Two of these stand upright in the nose of a small camera drone and clamp a 19 mm wide camera between them with one M2 screw each, so that its tilt can be set by hand and stays put. The part fits between a 2.5 mm lower plate and a 1.5 mm upper plate, 25 mm apart, each with a slot of 9.1 x 1.6 mm directly above the other; from the slot's centre on the lower plate's upper face, the camera pivot is 0.5 mm aft and 12.5 mm up. The upper plate leaves four 75 mm discs of waste. Yearly need: 10,000, for outdoor use.

The load is only a light camera and the pinch of an M2 screw, so a thin flat plate will do. The slots call for 1.5 mm, the same as the upper plate, and the part fits easily in that plate's waste discs. It is therefore routed from those offcuts: phenolic for trial fits, carbon for flight.

A 9 mm tab at each end fills the slots with 0.1 mm of play and ends flush with the outer faces. The body is exactly 25 mm high, so its shoulders bear on both plates and it cannot rock or drop through. It is 19.5 mm long and reaches further aft of the tabs than forward.

A round cutter would leave a fillet at each tab root and hold the shoulder off its seat, so I put a 1.2 mm relief there. The tab tips have 0.3 mm chamfers to find the slots. The pivot hole is 2.2 mm.

The model, in OpenSCAD:

```openscad
// Camera plate. It lies flat: x runs aft from the middle of its tabs, y up from the lower plate's upper face.
//
// CAMERA_FRONT, CAMERA_BACK, CAMERA_PIVOT_X and TAB_X are measured aft from the middle of the drone.

$fn = 96;

M2_HOLE = 2.2;
POST_L = 25;
BOTTOM_T = 2.5;
TOP_T = 1.5;
CAMERA_T = 1.5;
CAMERA_FRONT = -81;
CAMERA_BACK = -61.5;
CAMERA_PIVOT_X = -72.5;
CAMERA_PIVOT_Z = POST_L / 2;  // a 14 mm lens, tilted up by 35 degrees, clears the arc cut into the upper plate's front edge
TAB_X = -73;
TAB_L = 9;
TAB_LEAD = 0.3;
RELIEF_D = 1.2;

// Strip from tip to tip of the tabs, centred on x = 0, with lead-ins at its corners
module tab_strip(width) {
    length = BOTTOM_T + POST_L + TOP_T;
    translate([0, length / 2 - BOTTOM_T])
        hull() {
            square([width, length - 2 * TAB_LEAD], center = true);
            square([width - 2 * TAB_LEAD, length], center = true);
        }
}

module outline() {
    difference() {
        union() {
            translate([CAMERA_FRONT - TAB_X, 0])
                square([CAMERA_BACK - CAMERA_FRONT, POST_L]);
            tab_strip(TAB_L);
        }
        // Reliefs at the roots of the tabs
        for (x = [-1, 1], y = [0, POST_L])
            translate([x * (TAB_L + RELIEF_D) / 2, y])
                circle(d = RELIEF_D);
        translate([CAMERA_PIVOT_X - TAB_X, CAMERA_PIVOT_Z])
            circle(d = M2_HOLE);
    }
}

// Lead-ins all round the tips of the tabs
intersection() {
    linear_extrude(height = CAMERA_T)
        outline();
    translate([0, 0, CAMERA_T / 2])
        rotate([0, -90, 0])
            linear_extrude(height = 2 * (CAMERA_BACK - CAMERA_FRONT), center = true)
                tab_strip(CAMERA_T);
}
```
